A clear hose at the front of a chiller shows the level in its tank. If its top were left open, an overfill could spill onto live parts. We need a small pipe that leads the hose's upper end back into the air space of the tank.

Dimensions are from the top of the tank's lid and the axis of the hole in it.

- Lid: stainless 304, 2 mm thick, hole 12.3 mm. The joint is permanent and tight.
- Foam on the lid: 10 mm thick.
- Hose: silicone, 11 mm bore, 16 mm outside. It arrives level from the front, with its axis 38 mm up, and its end stops 30 mm short of the hole's axis. A 7 mm wide clamp holds it.
- The highest liquid level, at the overflow, is 27 mm below the lid's top.

It sees moist air and splashes of water or glycol at up to 70 °C, with no pressure to speak of. Output is 1,500 units a year.

The hose arrives level and the hole faces up, so a single right-angle bend joins them. The pipe is annealed stainless tube, 12 x 1 mm, of the same grade as the lid, so it can be welded in and does not rust in the damp air.

The 12 mm outside stretches the 11 mm hose by 9%, and the clamp does the rest. With no pressure inside, a plain end without a bead is enough.

The lower end reaches 2 mm below the lid. That gives the weld some tube on both sides and still ends well above the overflow. The upright part stays straight to 14 mm above the lid, so it is clear of the foam before it curves.

The bend has a 24 mm radius, two diameters, so the tube does not flatten. After it come 22 mm of straight tube, of which the hose covers 16 mm, room enough for the 7 mm clamp.

CAD program (CadQuery, mm):

```python
"""Vent pipe, placed as in the cabinet: z is up and the front lies toward -y.

The lid's top is at z = 424, its underside at TANK_TOP; the hole's axis is at VENT_AT.
"""

import cadquery as cq

TANK_TOP = 422
VENT_AT, VENT_Z, VENT_L = (-128, 128), 462, 46
VENT_D, VENT_WALL, VENT_RADIUS = 12, 1, 24

x, y = VENT_AT
path = (
    cq.Workplane("YZ", origin=(x, 0, 0))
    .moveTo(y, TANK_TOP - 2)
    .lineTo(y, VENT_Z - VENT_RADIUS)
    .tangentArcPoint((y - VENT_RADIUS, VENT_Z), relative=False)
    .lineTo(y - VENT_L, VENT_Z)
)

result = (
    cq.Workplane("XY", origin=(x, y, TANK_TOP - 2))
    .circle(VENT_D / 2)
    .circle(VENT_D / 2 - VENT_WALL)
    .sweep(path)
)
```
